- Closes the bottom of a glass column and carries the pressure on its bed.
- Datum: the inner face.
- A plastic plug lies on this face and covers 145 mm. At 8 bar it presses with 12.3 kN over the column's 140 mm bore.
- The plate enters a recess in the flange above, 192.2 mm across and 9 mm deep, and bears on its floor outside 146 mm.
- Six M6 threads in that floor, on radius 89 mm, evenly spaced, take 2.05 kN each.
- The outlet fitting screws in at the centre from below: M12 × 1, 12 mm from shoulder to tip. The tip must end flush with the inner face, because it squeezes an O-ring in the plug.
- Below the flange, a bracket comes within 97 mm of the axis.
- Wiped with 70% ethanol; salt buffer and sodium hydroxide may drip on it. 2 to 30 °C.
- We build 100 columns a year, with one plate each.

The outlet's tip must end level with the inner face, and its stud is 12 mm long, so the plate is 12 mm thick. That is also strong enough. Taking 8 bar over the whole screw circle, the middle sees 1.24 × 0.8 × 89²/12² = 55 MPa. The edge of the central hole sees about twice that, 110 MPa, still well below the 200 MPa or so at which 316L yields.

The steel is 316L for the salt, turned on both faces and electropolished. The faces have to be flat and parallel, since their distance sets the squeeze on the outlet's O-ring.

At 192 mm across, the plate centres itself in the recess with 0.2 mm of play, and the 3 mm that stand out below clear the bracket by 1 mm. The six screws pass through 6.6 mm holes. Their heads lie in sinks of 11 × 6.2 mm, just below the surface. That leaves 5.8 mm of steel under each head, where 2.05 kN shears it at about 11 MPa.

CAD program (CadQuery, mm):

```python
"""Bottom plate, drawn upside down. Its inner face is z = 0."""

import cadquery as cq

EDGE = 0.5
SINK_D = 11
SINK_H = 6.2
PORT_D = 12
BOTTOM_D = 192
BOTTOM_T = 12
BOTTOM_SCREW_R = 89
BOTTOM_SCREW_N = 6

result = (
    cq.Workplane("XY")
    .circle(BOTTOM_D / 2)
    .extrude(BOTTOM_T)
    .faces("<Z or >Z")
    .edges()
    .chamfer(EDGE)
    .cut(cq.Workplane("XY").circle(PORT_D / 2).extrude(BOTTOM_T))  # M12 x 1
    .copyWorkplane(cq.Workplane("XY", origin=(0, 0, BOTTOM_T)))
    .polarArray(BOTTOM_SCREW_R, 30, 360, BOTTOM_SCREW_N)
    .cboreHole(6.6, SINK_D, SINK_H)
)
```
